Under a crop sprayer's tank a short neck points down, and the pump's suction line starts there. Design the cap that closes the neck and carries the line's elbow.

From the neck's end upward: an outside thread, 30 mm x 2 mm pitch, for the first 8.5 mm, then a plain stretch, and a 34 mm flange from 12.5 mm on. The mouth is 18 mm and holds a strainer, which is taken out for cleaning once the cap is off. A flat rubber ring of 30.8 mm outside diameter, 2 mm thick, seals on the neck's end and is squeezed to 1.7 mm.

The elbow has a G1/4 stud, 6.5 mm long, on the neck's axis. The neck ends 50 mm above the ground, and the elbow takes up 21 mm below the cap. Crop chemicals, suction only. 300 a year.

At 300 a year with two threads, I turn the cap from HDPE bar, which resists the chemicals and needs no mould; the G1/4 thread is tapped in a jig.

The floor is 7 mm thick, just enough to take the elbow's whole 6.5 mm stud. Thicker would cost ground clearance, which is only about 20 mm under the elbow.

The skirt reaches 12 mm up from the floor's inside. With the ring squeezed it stops 2.2 mm short of the neck's flange, so the cap always tightens on rubber first. About 6 mm of thread engage, three turns, which is enough for a joint under suction.

Above the floor the bore is relieved to 30.6 mm over 4 mm. The tool runs out there, and the 30.8 mm ring stays in place when the cap is taken off. The outside is 36 mm, which leaves 3 mm of wall outside the thread.

The model, in FreeCAD:

```python
"""Outlet cap."""

import FreeCAD as App
import Part
from FreeCAD import Vector

OUTLET_D = 30
OUTLET_CAP = (36, 19, 7)
G14 = 13.16


def turned(outline):
    """Revolves an outline of (diameter, place along the axis)."""
    points = [Vector(d / 2, 0, s) for d, s in outline]
    half = Part.Face(Part.makePolygon(points + points[:1]))
    return half.revolve(Vector(0, 0, 0), Vector(0, 0, 1), 360)


CAP_RELIEF_W = 4


def cap_outside(size):
    """A screw cap stands mouth down, with its floor's inside at z = 0."""
    across, high, floor = size
    return [(across - 4, floor), (across, floor - 2), (across, floor - high)]


def screw_cap(size, thread, hole):
    across, high, floor = size
    return turned([
        (hole, 0),
        (hole, floor),
        *cap_outside(size),
        (thread, floor - high),
        (thread, -CAP_RELIEF_W),
        (thread + 0.6, -CAP_RELIEF_W),
        (thread + 0.6, 0),
    ])


def make_outlet_cap():
    return screw_cap(OUTLET_CAP, OUTLET_D, G14)


result = make_outlet_cap()
Part.show(result)
```
